On the side of a camera yoke opposite its motor, a small bearing of 12 mm outside and 6 mm bore supports the payload, and the hollow arm behind it needs closing against splashing water. Taking the bearing's axis as the datum, the arm's outer face has a rebate 1.1 mm deep: a 20 mm circle round the axis that blends into a strip 17.4 mm wide, runs 71.1 mm along the arm, turns 52° round a corner of 4.1 mm outside radius, and goes on for 22.9 mm. For 4.2 mm each way from where the two outer faces would meet, the rebate's floor lies 0.35 mm deeper, to clear the inside of a bend. The bearing's face lies 0.3 mm below the rebate's floor and must turn freely, with at least 7 mm left open for the sleeve and screw that the user fits. Only finger pressure acts on it, it must come off for repair, and it is needed 1,500 times a year.

With only fingers and water to resist, a 1 mm sheet is enough, and 5052-H32 bends cleanly at the 3 mm inside radius that the corner leaves. One laser-cut blank with one 52° bend closes both faces without a seam at the corner, where two flat covers would leave a joint to seal.

The outline follows the rebate 0.1 mm inside it: a 19.8 mm eye, blended into a strip 17.2 mm wide with 2 mm corners at its far end. The sheet lies in a bed of sealant that fills the last 0.1 mm of depth, so the outside is flush, and the sealant can be cut when the arm has to be opened. At the bend the bed must be up to 0.45 mm thick, to reach the deeper floor there.

The hole is 7.5 mm. It passes the user's sleeve and screw, yet still covers most of the 12 mm bearing against spray. Since the bearing lies 0.3 mm below the rebate's floor, the sheet doesn't touch its turning ring.

The model, in CadQuery:

```python
"""Idler cover. Sheet, bent round the yoke's corner.

The bearing's axis runs along x, at y = -22.6 and z = 0. The arm's outer face lies at x = 61.5, and the arm runs toward +y.
"""

from math import cos, radians, sin, tan
import cadquery as cq

PITCH_Y = -22.6  # y of the bearing's axis
BAR_W = 19.2
REBATE_W, REBATE_R, REBATE_DEPTH = 17.4, 2.1, 1.1
COVER_GAP = 0.1
COVER_W, COVER_R = REBATE_W - 2 * COVER_GAP, REBATE_R - COVER_GAP
YOKE_OUT = 61.5
BAR_BACK = 63.5
CORNER_ANGLE = 38
OUTER_CORNER_Y = 48.5
CORNER_R = 4.1
CORNER_L = (BAR_BACK - OUTER_CORNER_Y) / sin(radians(CORNER_ANGLE))
CORNER_COVER_L = CORNER_L - 1.6
EYE_D, EYE_BLEND, IDLER_HOLE_D = 21.8, 6, 7.5
SIDE_L = OUTER_CORNER_Y - PITCH_Y
LIP = (BAR_W - REBATE_W) / 2


def knee(depth):
    """The corner between the yoke's side and corner faces, so deep behind them."""
    return (YOKE_OUT - depth, OUTER_CORNER_Y - depth * tan(radians(45 - CORNER_ANGLE / 2)))


def cover_end(depth):
    """The cover's end on the corner face, so deep behind it."""
    a = radians(CORNER_ANGLE)
    return (
        YOKE_OUT - CORNER_COVER_L * cos(a) - depth * sin(a),
        OUTER_CORNER_Y + CORNER_COVER_L * sin(a) - depth * cos(a),
    )


def cover_skin(front=-100):
    """The bent sheet, as wide as the bar."""
    outer, inner = knee(COVER_GAP), knee(REBATE_DEPTH)
    return (
        cq.Workplane("XY")
        .polyline([
            (outer[0], front), outer, cover_end(COVER_GAP),
            cover_end(REBATE_DEPTH), inner, (inner[0], front),
        ])
        .close()
        .extrude(BAR_W, both=True)
        .edges(cq.selectors.NearestToPointSelector((*outer, 0)))
        .fillet(CORNER_R - COVER_GAP)
        .edges(cq.selectors.NearestToPointSelector((*inner, 0)))
        .fillet(CORNER_R - REBATE_DEPTH)
    )


def idler_cover_outline(length):
    """A circle that blends into a bar along +y, with the idler's hole."""
    less = LIP + COVER_GAP
    side = cq.Workplane("YZ", origin=(YOKE_OUT, PITCH_Y, 0))
    bar = side.rect(length, COVER_W, centered=(False, True)).extrude(-30)
    return (
        side.circle(EYE_D / 2 - less).extrude(-30)
        .union(bar)
        .edges("|X").edges("<Y").fillet(EYE_BLEND + less)
        .cut(side.circle(IDLER_HOLE_D / 2).extrude(-30))
    )


cover = cover_skin().intersect(idler_cover_outline(2 * SIDE_L))

# round corners at the end on the corner face
result = cover.faces("<X").edges("not |Z").fillet(COVER_R)
```
